Each jaw of a small gripper rolls on two rows of 3 mm balls, and something on the jaw's outer end must stop them from running out. Measured from the jaw's centre line and the underside of the gripper's body, to which the rail is screwed, the jaw's end face is 11.8 mm wide, from z = -4.8 to -10, with M1.6 threads at x = ±2.3, z = -8.2 and a 1.5 mm pin at x = 0, z = -6.4. The balls are centred at x = ±6.3, z = -7.2. The stop travels with the jaw inside a rail channel 13.4 mm wide, whose ball grooves reach out to x = ±7.8. Loads are only those of rolling balls. We use 48 a year.

The balls hardly push, so a thin flat plate is enough: 0.91 mm stainless, laser cut with no second operation.

Its body copies the jaw's end, 11.8 x 5.2 mm, and so clears the channel's walls by 0.8 mm a side. That alone would cover less than half of each ball. Two round ears of 1.25 mm radius, centred on the ball rows, reach into the rail's grooves and stand squarely in front of the balls. They end at x = 7.55, about 0.3 mm short of the groove's floor, so the plate rides along without touching.

The two screw holes are 1.8 mm and would let the plate shift by 0.1 mm. The pin's 1.6 mm hole halves that. It doesn't stop the plate from turning: within the screw holes' play the ears can still move up or down by about 0.26 mm, nearly all of their gap to the grooves' edges. So the plate is held flush with the edges of the jaw's end while its screws are tightened.

The part in build123d (millimetres):

```python
"""Ball keeper. The jaw's end plate, flat; its y is the gripper's z."""

from build123d import *

CLEARANCE = {1.6: 1.8, 2.5: 2.9, 4: 4.5, 5: 5.5, 6: 6.6, 8: 9}
BALL_X = 6.3
BALL_Z = -7.2
SLIDER_Z = (-10, -4.8)
KEEPER_T, KEEPER_HALF, KEEPER_EAR_R = 0.91, 5.9, 1.25
KEEPER_SCREWS = [(-2.3, -8.2), (2.3, -8.2)]
KEEPER_PIN = (1.5, 4)
KEEPER_PIN_Z = -6.4
CUT = Mode.SUBTRACT

with BuildPart() as part:
    with BuildSketch():
        with Locations((0, sum(SLIDER_Z) / 2)):
            RectangleRounded(2 * KEEPER_HALF, SLIDER_Z[1] - SLIDER_Z[0], 0.6)
        with Locations((-BALL_X, BALL_Z), (BALL_X, BALL_Z)):
            Circle(KEEPER_EAR_R)
        with Locations(*KEEPER_SCREWS):
            Circle(CLEARANCE[1.6] / 2, mode=CUT)
        with Locations((0, KEEPER_PIN_Z)):
            Circle((KEEPER_PIN[0] + 0.1) / 2, mode=CUT)
    extrude(amount=KEEPER_T)

result = part.part
```
